A 13 kg survey drone lands upright on two front legs and its fin. The front feet are hard nylon and stand on rock, tarmac or wet grass.

What is needed under each front foot:
- A sole that grips and spares the nylon from wear.
- The foot's underside is flat and streamlined: 60 mm long, 10.4 mm wide at its widest, round in front and tapering to 1.2 mm at the rear.
- The foot ends 2 mm above the ground line set by the other feet.
- Each front foot carries 55 N at rest, and about 44 N sideways before it slides.
- It must stand sun, rain and temperatures from 0 to 35 °C.
- A workshop replaces it when it is worn, so it should be cheap.
- Nothing may stick out into the airflow.
- 240 a year.

Grip, weather and low cost point to a flat piece of EPDM rubber, which stands sun and rain well. Cut by laser from 2 mm sheet, it needs no mould, and it fills exactly the height left under the foot. It is glued on, and can be scraped off and renewed.

The outline follows the foot, so no edge stands in the wind. At the rear it stops about 5 mm short, where it is still 3 mm wide. The last thin tip would carry nothing and would be the first to peel.

That leaves a pad about 55 mm long and 10.4 mm wide, some 430 mm² in area. At rest it bears 55 / 430 = 0.13 MPa, which squeezes rubber only slightly, so the aircraft stands level.

The part in FreeCAD (millimetres):

```python
"""Leg pad. Y runs aft from the drone's nose, Z up from the ground; the foot's underside is at z = 2."""

import math
import FreeCAD as App
import Part
from FreeCAD import Vector

PAD = 2
lead, trail, thick = 375, 435, 10
edge = 0.6  # half the trailing edge


def point(u):
    """point(u) runs round the section as u goes from -1 to 1."""
    s = u * u
    half = 5 * thick * (0.2969 * abs(u) - 0.126 * s - 0.3516 * s**2 + 0.2843 * s**3 - 0.1036 * s**4) + edge * s  # NACA four-digit
    return Vector(-math.copysign(half, u), lead + (trail - lead) * s, PAD)


def flank(start, end):
    return [point(start + (end - start) * k / 16) for k in range(17)]


def spline(points):
    curve = Part.BSplineCurve()
    curve.interpolate(Points=points, Parameters=[float(k) for k in range(len(points))])
    return curve.toShape()


left, right = flank(0, 0.96), flank(-0.96, 0)
outline = Part.Wire([spline(left), Part.makeLine(left[-1], right[0]), spline(right)])
pad = Part.Face(outline).extrude(Vector(0, 0, -PAD))

result = pad
Part.show(result)
```
